The rigid internal gear of a 100:1 strain wave reducer also serves as its motor flange. From the motor plate's face, a 42.5 mm register must stand 2 mm forward, and six M3 bolts pass through on a 49 mm circle. A thin flexible gear of 200 teeth, module 0.175, lies inside with its mouth level with the register's end and its teeth 4 mm long; behind them its tube is 34.4 mm across. The bearing housing meets this part 6 mm behind the plate's face, with a 42 mm bore 2 mm deep that also holds a 1 mm O-ring. Three M2 screws must hold the two together until mounting, without standing out of the face. Torque reaches 35 N m; outside diameter is 62 mm at most. Yearly need: 2,000.

With 200 teeth on the flexible gear, 202 here give 100:1. The shape is a ring turned from tempered 42CrMo4 tube, with the teeth broached. Behind the 4 mm of teeth the bore opens to 36.5 mm. The tooth roots lie at 35.6 mm, so the broach runs out freely and the flexible tube has about 1 mm of room all round.

Both pilots are ground on an arbor held in the teeth, so the gear runs true to motor and bearing. The rear one is 41.99 mm and 1.25 mm long; the 0.75 mm that remains squeezes the O-ring by a quarter.

The M2 heads are 2 mm high and sit in 2.1 mm counterbores between the bolt holes. They only hold the unit together. In use the six M3 bolts, of class 12.9 and tightened to 2 N m, grip by friction: 6 x 3,300 N x 0.15 x 0.0245 m = 73 N m, twice the torque.

The model, in CadQuery:

```python
"""Cup circular spline. The circular spline, which is also the motor flange."""

import math
import cadquery as cq

EDGE = 0.3  # lead-in on bores, spigots and outer edges
BREAK = 0.2  # on small edges
PILOT_PLAY = 0.01  # off the diameter of each spigot; spigots and their bores are ground
M2_CLEARANCE, SINK_D, SINK_DEPTH = 2.4, 4.3, 2.1  # for a sunk M2 cap screw
MODULE, TEETH, PITCH_D, FLANK_ANGLE, THINNING = 0.175, 200, 35, 8.5, 0.0015
MORE_TEETH = 2
SPLINE_ADDENDUM, DEDENDUM = 0.45, 0.7
TIP_ARC, ROOT_ARC, ROOT_FILLET = 0.8, 1.6, 0.5
TOOTH_WIDTH = 4
RING_GAP = 0.3  # in the output bearing behind this part, from the rollers' pitch circle to each ring
CORD_ROOM = 0.75
CUP_D = 55
CUP_PILOT_D, CUP_FRONT = 42.5, 2  # centres the motor adapter
CUP_SEAM = -6
CUP_CHAMFER = 0.7
CUP_BOLT_CIRCLE, CUP_BOLTS, CUP_BOLT_HOLE = 49, 6, 3.4  # for M3, ISO 273 medium
SPLINE_SCREWS = 3  # hold the unit together until it is mounted
CUP_SPIGOT_D, CUP_SPIGOT_SEAT = 42, 2
CUP_RACE_PITCH_D = 35.9


def polar(radius, degrees):
    return radius * math.cos(math.radians(degrees)), radius * math.sin(math.radians(degrees))


def circle_of(diameter, count, start=0):
    return [polar(diameter / 2, start + 360 * k / count) for k in range(count)]


def between(count):
    """The start angle of a hole circle that has +X midway between two holes."""
    return 180 / count


CUP_BOLTS_AT = circle_of(CUP_BOLT_CIRCLE, CUP_BOLTS, between(CUP_BOLTS))
SPLINE_SCREWS_AT = circle_of(CUP_BOLT_CIRCLE, SPLINE_SCREWS, between(SPLINE_SCREWS))


def broken(corners):
    """Corners (r, z) with their edges broken: a third number chamfers a square corner."""
    path = []
    for before, (r, z, *size), after in zip(corners[-1:] + corners[:-1], corners, corners[1:] + corners[:1]):
        here = cq.Vector(r, z)
        if size:
            path += [here + (cq.Vector(*other[:2]) - here).normalized() * size[0] for other in (before, after)]
        else:
            path.append(here)
    return [(p.x, p.y) for p in path]


def gap_flank(steps=2):
    """One side of a tooth gap, along root fillet, root arc and tip arc, as (radius, degrees from the gap's middle), in so many steps an arc."""
    pitch_r = PITCH_D / 2 + MODULE
    half_gap = math.pi * pitch_r / (TEETH + MORE_TEETH) / 2 + THINNING / 2
    on_pitch = cq.Vector(*polar(1, -FLANK_ANGLE))  # x across the gap, y toward the tips
    root_end = math.degrees(math.asin((ROOT_FILLET - DEDENDUM + ROOT_ARC * on_pitch.y) / (ROOT_ARC - ROOT_FILLET)))
    tip_end = math.degrees(math.asin(on_pitch.y - SPLINE_ADDENDUM / TIP_ARC))
    fillet_centre = cq.Vector(*polar(ROOT_ARC - ROOT_FILLET, root_end)) - on_pitch * ROOT_ARC
    arcs = [(fillet_centre, ROOT_FILLET, -90, root_end),
            (on_pitch * -ROOT_ARC, ROOT_ARC, root_end, -FLANK_ANGLE),
            (on_pitch * TIP_ARC, -TIP_ARC, -FLANK_ANGLE, tip_end)]
    flank = [fillet_centre - cq.Vector(0, ROOT_FILLET)]
    for centre, radius, start, end in arcs:
        flank += [centre + cq.Vector(*polar(radius, start + (end - start) * (k + 1) / steps)) for k in range(steps)]
    return [(pitch_r - p.y * MODULE, math.degrees((half_gap + p.x * MODULE) / pitch_r)) for p in flank]


def tooth_gaps(mouth):
    """All gaps, straight from end to end, each open a little way past the tips. The circular spline has a gap on +X."""
    flank = gap_flank()
    opening = (flank[-1][0] - MODULE, flank[-1][1])
    left, right = ([polar(r, side * angle) for r, angle in [*flank, opening]] for side in (1, -1))
    room = (
        cq.Workplane("XY", origin=(0, 0, mouth))
        .moveTo(*left[0])
        .threePointArc(left[1], left[2])
        .threePointArc(left[3], left[4])
        .threePointArc(left[5], left[6])
        .lineTo(*left[7])
        .lineTo(*right[7])
        .lineTo(*right[6])
        .threePointArc(right[5], right[4])
        .threePointArc(right[3], right[2])
        .threePointArc(right[1], right[0])
        .close()
        .extrude(-TOOTH_WIDTH)
        .val()
    )
    return (
        cq.Workplane("XY")
        .polarArray(0, 0, 360, TEETH + MORE_TEETH)
        .eachpoint(lambda place: room.moved(place))
    )


bore = PITCH_D / 2 + (1 - SPLINE_ADDENDUM) * MODULE
relief = CUP_RACE_PITCH_D / 2 + RING_GAP  # as wide as the bore of the bearing's outer ring
spigot = (CUP_SPIGOT_D - PILOT_PLAY) / 2
end, teeth_end = CUP_SEAM - CUP_SPIGOT_SEAT + CORD_ROOM, CUP_FRONT - TOOTH_WIDTH
spline = (
    cq.Workplane("XZ")
    .polyline(broken([
        (bore, CUP_FRONT), (CUP_PILOT_D / 2, CUP_FRONT, EDGE), (CUP_PILOT_D / 2, 0), (CUP_D / 2, 0, CUP_CHAMFER),
        (CUP_D / 2, CUP_SEAM, BREAK), (spigot, CUP_SEAM), (spigot, end, BREAK), (relief, end, EDGE),
        (relief, teeth_end), (bore, teeth_end, BREAK)]))
    .close()
    .revolve(360, (0, 0, 0), (0, 1, 0))
    .copyWorkplane(cq.Workplane("XY"))
    .pushPoints(CUP_BOLTS_AT)
    .hole(CUP_BOLT_HOLE)
    .pushPoints(SPLINE_SCREWS_AT)
    .cboreHole(M2_CLEARANCE, SINK_D, SINK_DEPTH)
    .cut(tooth_gaps(CUP_FRONT))
)

result = spline
```
